The body of a bench sander, which carries its tables and encloses its drive. Datum: bench level, x 0 on the tables' midline, y 0 through the spindle, which stands at x -83; x to the operator's left, y to the operator, z up (mm).
- Fixed table: underside z 309.5, M5 screws at (-152, 10), (-152, -60), (-149, -141), (30, -105), (133, -82), (135, -25).
- Tilt locks: M8 bolts along x at y 82.4, z 187.7, outer faces x -172 and 154, up to 144 N across each; heads must not turn.
- Detent strips: faces at z 158, screws at x -177.6 and 159.6, y 2 and 22.
- Drive: 154 x 193 plan round (-83, -30), down to z 39; warm air must escape.
- Hose port: +x side, y 19, z 280.
- Switch 40 x 24 in front; 7 mm cord behind.
- Bottom plate at z 20; four plug-in feet, M6 bolts through them.
- Stores sleeves 115 long, 76 mm rings, washers, an M8 nut, spanner and well insert.
- Footprint within 500 x 600. Wood dust. 20,000 a year.

So many seats, pockets and openings in one body call for a moulding, and 20,000 a year pays for the tool. I choose flame-retardant polypropylene with a 3 mm wall. The body is open below and drafts 3.5 degrees in the plinth and 2.5 in the tower; slides form the side holes.

Polypropylene shrinks unevenly over the 307 mm between the furthest table screws, so the lugs have 7 mm holes for M5 screws, which gives 1 mm each way. The lock bolts sit in pads thickened to 4 mm, and a rib beside each head stops it turning. Ledges at z 158 carry the detent strips.

Warm air leaves through 20 slots of 5 x 60 mm high in the front wall. The storage pockets sink into the plinth's top, and their walls are 2 mm, thinner than the body's. A notch in the +x side takes the dust chute, and its floor backs the chute when the hose is pulled. Sockets of 13 mm take the feet, with a 6.6 mm hole above each for a bench bolt.

The model, in CadQuery:

```python
"""Housing."""

import math
import cadquery as cq

TABLE_Z = 340  # the tables' top face
IDLER_AT = (214, 19)  # from the spindle
PILOT = {3.5: 2.8, 4.2: 3.3, 4.8: 3.8, 5.5: 4.4}  # pilot holes of the tapping screws in plastic
WALL = 3
FOOT_Z, ARCH_Z, SHELF_Z, PLINTH_Z, TOWER_Z, LEDGE_Z, HOUSING_Z = 3.5, 11, 23, 68, 40, 158, 309.5
PLINTH_DRAFT, TOWER_DRAFT = 3.5, 2.5
PLINTH_Y, PLINTH_HALF, PLINTH_END, PLINTH_BOW = 3, 218, 200, 225  # middle, half depth, half width at the ends and where the sides meet
FRONT_DROP = (90, 42)  # the plinth falls from this y to this height
NOTCH_X, NOTCH_Y = 164, 179
ARCH_X, ARCH_Y = 135, 145
SOCKET_D, SOCKET_L = 13, 8
FEET = [(i * 186, PLINTH_Y + j * 197) for i in (-1, 1) for j in (-1, 1)]
REAR_Y, REAR_SKEW = -136, 0.21  # the tower's rear wall at its foot: y at x 0, and slope along x
FRONT_Y, TOP_Y = 152, 59.5
UPPER_LEFT, UPPER_RIGHT = -176, 158
LEDGE = [(-230, 0, 0), (170, 0, 0), (142, 149, 48), (45.5, 149, 0), (45, LEDGE_Z, 0), (-25, LEDGE_Z, 40), (-76, 188, 5), (-230, 188, 0)]
TOWER_SIDE = [(-230, 0, 0), (127, 0, 0), (77, 292, 10), (TOP_Y, HOUSING_Z, 0), (-230, HOUSING_Z, 0)]
PADS = [-172, 154]  # x of the faces that carry the lock bolts
TABLE_SCREWS = [(-152, 10), (-152, -60), (-149, -141), (30, -105), (133, -82), (135, -25)]
COVER_Z = 20
COVER_T = 0.8
OUTLETS_AT, OUTLET_GRID, OUTLET = (-9, 245), (12, 1, 20, 1), (60, 5)  # and the warm air leaves high in the front wall
COVER_SCREWS = [(-146, -197), (185, -162), (204, -30), (145, 185), (-145, 185), (-204, 68)]
CORD_X = -126
CORD_Z = 34
CLAMP_Y = -182
CLAMP_PITCH = 18
CLAMP_SCREWS = [(CORD_X + i * CLAMP_PITCH / 2, CLAMP_Y) for i in (-1, 1)]
SWITCH_X = -135
SWITCH_Z = 84
SWITCH_W = 40
SWITCH_H = 24
WINDOW, CORD_HOLE, LOCK_HOLE = (SWITCH_W + 0.4, SWITCH_H + 0.6), 14.4, 8.4
DETENT_X = [PADS[0] - 5.6, PADS[1] + 5.6]
DETENT_SCREWS = (2, 22)
RING_D, RING_T = 76, 4.5
RINGS = {51: (62, -202, 10, 73, 0), 19: (23, -200.5, -67, 66, 5), 38: (42, 192, -106, 66, 0), 26: (30, 184, -48, 66, 0),
         13: (17, 196, 45, 66, 0)}  # sleeve: hole, x, y, z, yaw
WASHERS = {22: (-195, -147, 63), 16: (186, 148, 57), 35: (192, 112, 58)}  # diameter: x, y, z
SPARE_POCKET = (-196, -117, 56)
WASHER_T = 2.5
NUT_AT, NUT_AF, NUT_H = (-120, 182, 45), 13, 6.8  # the M8 nut that squeezes the rubber drums; the spanner fits it
SLEEVES = {51: -10, 38: 48, 26: 94, 19: -60, 13: -92}  # diameter: x of its pocket
SLEEVE_Y = 182
SLEEVE_Z = 26
SPANNER_AT, SPANNER_W, SPANNER_T = (169, -130, 27), 26, 2.5
INSERT_AT, INSERT_DEPTH = (118, -161.5, 67.5), 8
LEGS = [(31, 35), (39, -30), (135, 34), (144, -10), (211, 35), (215, 3)]
SEAM_Y = 46
SEAM_GAP = 0.5
HINGE_Y = 50
HINGE_DROP = 12
WELL = [(0, -2, 45), (IDLER_AT[0] + 2, IDLER_AT[1], 24)]  # round the drum and the idler, from the spindle
WELL_DEPTH = 34
SLOT_R = 144
LOCK_ANGLE = 13
PAD_T = 4
HINGE_Z = TABLE_Z - HINGE_DROP
LOCK_Y, LOCK_Z = HINGE_Y + SLOT_R * math.sin(math.radians(LOCK_ANGLE)), HINGE_Z - SLOT_R * math.cos(math.radians(LOCK_ANGLE))
CHUTE_H = 46


def tan(angle):
    return math.tan(math.radians(angle))


def polar(radius, angle):
    return radius * math.cos(math.radians(angle)), radius * math.sin(math.radians(angle))


def solids(shapes):
    """A workplane that holds the shapes."""
    return cq.Workplane().newObject(shapes)


def outline(corners):
    """A polygon through (x, y, corner radius)."""
    face = cq.Face.makeFromWires(cq.Wire.makePolygon([cq.Vector(x, y, 0) for x, y, _ in corners], close=True))
    for x, y, radius in corners:
        if radius:
            corner = min(face.Vertices(), key=lambda v: math.hypot(v.X - x, v.Y - y))
            face = face.fillet2D(radius, [corner])
    return face


def inset(face, amount):
    return cq.Face.makeFromWires(face.outerWire().offset2D(-amount)[0]) if amount else face


def drafted(face, z, height, draft):
    """The face drawn up (or down) from z, narrowing by the draft."""
    solid = cq.Solid.extrudeLinear(face, cq.Vector(0, 0, abs(height)), draft)
    return (solid if height > 0 else solid.mirror("XY")).moved(cq.Location((0, 0, z)))


def peg(at, d, z, height, draft=1):
    """A round boss or core pin, d across at z."""
    place = cq.Vector(*at, z), cq.Vector(0, 0, height)
    if draft:
        return cq.Solid.makeCone(d / 2, d / 2 - abs(height) * tan(draft), abs(height), *place)
    return cq.Solid.makeCylinder(d / 2, abs(height), *place)


def slab(x0, x1, y0, y1, radius=0):
    return outline([(x0, y0, radius), (x1, y0, radius), (x1, y1, radius), (x0, y1, radius)])


def across(face, x0, x1):
    """A side view (y, z) drawn along x."""
    place = cq.Location(cq.Plane.named("YZ", (x0, 0, 0)))
    return cq.Solid.extrudeLinear(face.moved(place), cq.Vector(x1 - x0, 0, 0))


def along(face, y0, y1):
    """A front view (x, z) drawn along y."""
    place = cq.Location(cq.Plane.named("XZ", (0, y0, 0)))
    return cq.Solid.extrudeLinear(face.moved(place), cq.Vector(0, y1 - y0, 0))


def loop(wheels, grow=0):
    """The face inside a band round wheels (x, y, radius), anticlockwise; a negative radius presses on its back."""
    wheels = [(cq.Vector(x, y, 0), r + grow) for x, y, r in wheels]
    normals = [math.degrees(math.atan2((b - a).y, (b - a).x) - math.acos((r - s) / (b - a).Length))
               for (a, r), (b, s) in zip(wheels, wheels[1:] + wheels[:1])]
    arcs = []
    for (centre, r), start, end in zip(wheels, normals[-1:] + normals, normals):
        sweep = (end - start) % 360 - 360 * (r < 0)
        arcs.append([centre + cq.Vector(*polar(r, start + sweep * k / 2), 0) for k in range(3)])
    edges = []
    for arc, following in zip(arcs, arcs[1:] + arcs[:1]):
        edges += [cq.Edge.makeThreePointArc(*arc), cq.Edge.makeLine(arc[2], following[0])]
    return cq.Face.makeFromWires(cq.Wire.assembleEdges(edges))


def plinth_plan(notched=False):
    corner = [(PLINTH_END, PLINTH_HALF, 28)]
    if notched:
        notch_end = PLINTH_BOW - (PLINTH_BOW - PLINTH_END) * NOTCH_Y / PLINTH_HALF
        corner = [(notch_end, NOTCH_Y, 8), (NOTCH_X, NOTCH_Y, 14), (NOTCH_X, PLINTH_HALF, 8)]
    side = [(x, -y, r) for x, y, r in corner[::-1]] + [(PLINTH_BOW, 0, 900)] + corner
    side = [(x, PLINTH_Y + y, r) for x, y, r in side]
    return outline(side + [(-x, y, r) for x, y, r in side[::-1]])


def insert_place():
    return cq.Location(INSERT_AT, (0, 0, 180))


def insert_tray(grow):
    return drafted(loop(WELL, 0.3 + grow), 1, -1 - INSERT_DEPTH - grow, 1).moved(insert_place())


def pockets(grow):
    """The storage pockets, or with grow the walls round them."""
    def slot(x, y, floor, width, length, yaw=0):
        mouth = slab(-width / 2 - grow - 0.6, width / 2 + grow + 0.6, -length / 2 - grow - 1, length / 2 + grow + 1, 1 + grow)
        return drafted(mouth.moved(cq.Location((x, y, 0), (0, 0, yaw))), PLINTH_Z + 1, floor - grow - PLINTH_Z - 1, 0.6)
    return [insert_tray(grow), slot(*SPANNER_AT, SPANNER_T, SPANNER_W), slot(*SPARE_POCKET, 5, 12), slot(*NUT_AT, NUT_H, NUT_AF + 2, 90),
            *[slot(x, y, z - RING_D / 2, RING_T + 0.5, RING_D, yaw) for _, x, y, z, yaw in RINGS.values()],
            *[slot(x, y, z - d / 2, WASHER_T, d) for d, (x, y, z) in WASHERS.items()],
            *[peg((x, SLEEVE_Y), d + 4 + 2 * grow, PLINTH_Z, SLEEVE_Z - grow - PLINTH_Z) for d, x in SLEEVES.items()]]


def rear(x, radius, inward=0):
    """A corner on the tower's rear wall."""
    return x, REAR_Y + REAR_SKEW * x + inward * math.hypot(1, REAR_SKEW), radius


def housing_form(wall):
    """The housing's outside, or with wall the room in it."""
    lower = outline([rear(-184, 23), rear(176, 20), (180, 20, 900), (170, FRONT_Y, 20), (-188, FRONT_Y, 20), (-203, 10, 700)])
    upper = outline([rear(UPPER_LEFT, 23), rear(UPPER_RIGHT, 23), (UPPER_RIGHT, FRONT_Y, 0), (UPPER_LEFT, FRONT_Y, 0)])
    slope = outline([(-240, 0, 0), (240, 0, 0), (240, FRONT_DROP[1], 0), (FRONT_DROP[0], PLINTH_Z, 700), (-240, PLINTH_Z, 0)])

    def front_corner(edge):
        middle = edge.positionAt(0.5)
        return middle.y > 55 and middle.z > TOWER_Z + 1 and abs(middle.x) > 100

    def plinth_rim(edge):
        middle = edge.positionAt(0.5)
        return edge.BoundingBox().zmin > TOWER_Z and abs(middle.x) + abs(middle.y) > 180

    tower = (
        cq.Workplane(obj=drafted(inset(upper, wall), TOWER_Z, 280, TOWER_DRAFT))
        .intersect(across(inset(outline(TOWER_SIDE), wall), -200, 200))
        .edges().filter(front_corner).fillet(10 - wall)
    )
    body = (
        cq.Workplane(obj=drafted(inset(lower, wall), TOWER_Z, 160, TOWER_DRAFT))
        .intersect(across(inset(outline(LEDGE), wall), -220, 220))
    )
    form = (
        cq.Workplane(obj=drafted(inset(plinth_plan(notched=True), wall), ARCH_Z, 60, PLINTH_DRAFT))
        .intersect(across(inset(slope, wall), -240, 240))
    )
    if not wall:
        form = form.edges().filter(plinth_rim).fillet(WALL)
    plan = inset(plinth_plan(), wall)
    skirt = drafted(plan, ARCH_Z, -ARCH_Z, 0) if wall else drafted(plan, ARCH_Z, FOOT_Z - ARCH_Z, 1)
    form = (
        form.union(drafted(plan, ARCH_Z, SHELF_Z - ARCH_Z - wall, PLINTH_DRAFT))
        .union(skirt)
        .cut(solids(pockets(wall * 2 / 3)))
        .union(solids([body.val(), tower.val()]))
    )
    pad = outline([(LOCK_Y - 26, 140, 0), (LOCK_Y + 24, 140, 0), (LOCK_Y + 22, LOCK_Z + 15, 10), (LOCK_Y - 24, LOCK_Z + 15, 10)])
    left, right, land = PADS[0] + PAD_T * wall / WALL, PADS[1] - PAD_T * wall / WALL, LOCK_Z - 8
    front = outline([(left - 0.5, 140, 0), (right + 0.5, 140, 0), (right, land, 0), (right, 210, 0), (left, 210, 0), (left, land, 0)])
    return form.union(cq.Workplane(obj=across(inset(pad, wall), left - 1, right + 1)).intersect(along(front, 0, 200)))


def chute_notch():
    # Its floor backs the chute against the pull of a hose
    floor = TABLE_Z - WELL_DEPTH - WALL - CHUTE_H - 0.3
    return drafted(slab(138, 164, IDLER_AT[1] - 27, IDLER_AT[1] + 27, 2), HOUSING_Z + 1, floor - HOUSING_Z - 1, 2)


def outlets(reach):
    """The slots in the tower's front wall, drawn out to y = reach."""
    return (
        cq.Workplane("XZ", origin=(0, 74, 0))
        .center(*OUTLETS_AT)
        .rarray(*OUTLET_GRID)
        .slot2D(*OUTLET, 90)
        .extrude(74 - reach)
    )


def bolt_ribs():
    # They lie along a flat of each lock bolt's head and run out in the wall above it
    return [drafted(slab(x - 9.5, x + 9.5, LOCK_Y - 10.3, LOCK_Y - 5.8), LOCK_Z + 97, -105, 0.55) for x in PADS]


def make_housing():
    under, rim = PLINTH_Z - WALL + 1, (HOUSING_Z - TOWER_Z) * tan(TOWER_DRAFT) + 5
    left, right = UPPER_LEFT + rim, UPPER_RIGHT - rim
    housing = housing_form(0).cut(housing_form(WALL).cut(solids(bolt_ribs())))

    # Arches between the feet
    for plane, half, middle in (("XZ", ARCH_X, 0), ("YZ", ARCH_Y, PLINTH_Y)):
        arch = (
            cq.Workplane(plane)
            .polyline([(middle - half - ARCH_Z, 0), (middle + half + ARCH_Z, 0), (middle + half, ARCH_Z), (middle - half, ARCH_Z)])
            .close()
            .extrude(240, both=True)
        )
        housing = housing.cut(arch)

    # Open top, which ends at the tables' seam, with a lug for each table screw; the notch for the dust chute; air outlets
    opening = outline([rear(left, 6, rim), rear(right, 6, rim), (right, SEAM_Y + SEAM_GAP, 6), (left, SEAM_Y + SEAM_GAP, 6)])
    screws = cq.Workplane("XY", origin=(0, 0, HOUSING_Z)).pushPoints(TABLE_SCREWS)
    housing = (
        housing.cut(cq.Workplane(obj=drafted(opening, HOUSING_Z, -WALL, 0)).cut(screws.circle(11).extrude(-WALL)))
        .cut(screws.circle(3.5).extrude(-WALL))
        .cut(chute_notch())
        .cut(outlets(FRONT_Y))
    )

    # Foot sockets with the bench bolt holes
    for at in FEET:
        housing = housing.union(peg(at, SOCKET_D + 6, SHELF_Z - 1, FOOT_Z + 1 - SHELF_Z))
        housing = housing.cut(solids([
            peg(at, SOCKET_D, FOOT_Z, SOCKET_L, 0),
            peg(at, SOCKET_D, FOOT_Z + SOCKET_L, SHELF_Z - WALL - FOOT_Z - SOCKET_L),
            peg(at, 6.6, SHELF_Z, -WALL, 0),
        ]))

    # Bosses for the bottom cover, the cord clamp and the detent springs
    for at in COVER_SCREWS:
        z = roof(at)
        housing = housing.union(peg(at, 10.4, z, COVER_Z + COVER_T - z, 0.6))
        housing = housing.cut(peg(at, PILOT[5.5], COVER_Z + COVER_T, z - COVER_Z - COVER_T - 0.5, 0.55))
    housing = (
        housing.union(solids([peg(at, 8.4, under, CORD_Z - under, 0.6) for at in CLAMP_SCREWS]))
        .union(drafted(slab(CORD_X - 7, CORD_X + 7, CLAMP_Y - 1.3, CLAMP_Y + 1.3), under, CORD_Z + 2.5 - under, 0.6))
        .cut(solids([peg(at, PILOT[4.2], CORD_Z, depth, 0.55) for at, depth in zip(CLAMP_SCREWS, (31, 23))] + [insert_tray(0)]))
        .union(solids([peg((x, y), 7.5, LEDGE_Z - 1, -10) for x in DETENT_X for y in DETENT_SCREWS]))
        .cut(solids([peg((x, y), PILOT[3.5], LEDGE_Z, -9.5, 0.6) for x in DETENT_X for y in DETENT_SCREWS]))
    )

    # Holes for the insert's legs, the lock bolts, the cord sleeve and the switch
    lock_holes = cq.Workplane("YZ", origin=(0, LOCK_Y, LOCK_Z)).circle(LOCK_HOLE / 2).extrude(200, both=True)
    cord_hole = cq.Workplane("XZ", origin=(CORD_X, -PLINTH_HALF, CORD_Z)).circle(CORD_HOLE / 2).extrude(-12)
    window = cq.Workplane("XZ", origin=(SWITCH_X, FRONT_Y, SWITCH_Z)).rect(*WINDOW).extrude(10)
    return (
        housing.cut(solids([peg(at, 6, -INSERT_DEPTH, -WALL - 1, 0).moved(insert_place()) for at in LEGS]))
        .cut(lock_holes)
        .cut(cord_hole)
        .cut(window)
    )


def roof(at):
    """A height inside the plinth's top wall."""
    return PLINTH_Z - 2 - max(at[1] - FRONT_DROP[0], 0) * (PLINTH_Z - FRONT_DROP[1]) / (240 - FRONT_DROP[0])


result = make_housing()
```
